Inside the glazed lid of a watch box, a card frame hides the edge of the glass. Design its soft covering.

Work from the centre of the window and the underside of the glass. The card is 320 x 185 x 1.5 mm, with an opening of 281 x 146 mm, and lies 0.5 mm below the glass. The pane measures 305 x 170 mm, and the frame is glued to it. The lid's opening above the pane is 283 x 148 mm, so the frame's inner edge can be seen through the glass as well as from below. Beside the frame the lid walls are bare and 322 x 187 mm apart; their covers end 4.5 mm below it, and are 321 x 186 mm apart. Liner strips 2.5 mm thick press against the frame's lower face, all round its outside.

One per box, 20,000 boxes a year, for dry rooms.

Because the inner edge is seen from both sides, the cloth has to turn round it. A cut edge there would show through the glass.

I stretch one piece of 0.5 mm velour over the card and turn it in by 8 mm at the outside and at the window. The finished frame is 321 x 186 x 2.5 mm, so it goes in between the bare walls with 0.5 mm to spare on each side, and the liner strips hide the gap. Its window is 280 x 145 mm and stands 1.5 mm inside the lid's opening on each side.

The window's turn-in lies against the pane and is glued to it. The outer one lies just beyond the edge of the glass. Between them a 4.5 mm strip of card stays bare, so the two turn-ins never overlap into a ridge under the pane. Edges are rounded to 1 mm, as the cloth folds.

The model, in CadQuery:

```python
"""Border velour, upside down: z runs from the underside of the glass down into the box."""

import cadquery as cq

WIDTH = 335
DEPTH = 200
BORDER = 26  # round the window
REVEAL = 1.5  # the inner border stands into the window
SKIN = 0.5  # leatherette, velour and base felt
WALL = 6
LINER_CARD = 1.5
BOARD_TURN_IN = 8  # covers lap so far behind narrow frames
FOLD = 2 * SKIN  # outer radius of a fold
RIM = WALL + 2 * SKIN  # a wrapped wall
LINER = LINER_CARD + 2 * SKIN
WINDOW = (WIDTH - 2 * BORDER, DEPTH - 2 * BORDER)
INNER_WINDOW = (WINDOW[0] - 2 * REVEAL, WINDOW[1] - 2 * REVEAL)
INSIDE = (WIDTH - 2 * RIM, DEPTH - 2 * RIM)


def covered(size, thickness, window):
    """The outer form of a wrapped panel."""
    return (
        cq.Workplane("XY")
        .rect(*size)
        .rect(*window)
        .extrude(thickness)
        .edges()
        .fillet(FOLD)
    )


def bare_back(size, window):
    """What the turn-ins leave free on the back of a wrapped panel."""
    lap = BOARD_TURN_IN
    return (
        cq.Workplane("XY")
        .rect(*[s - 2 * lap for s in size])
        .rect(*[s + 2 * lap for s in window])
        .extrude(SKIN)
    )


size = INSIDE
thickness = LINER
window = INNER_WINDOW

cover = (
    covered(size, thickness, window)
    .solids()
    .shell(-SKIN)
    .cut(bare_back(size, window))
)

result = cover
```
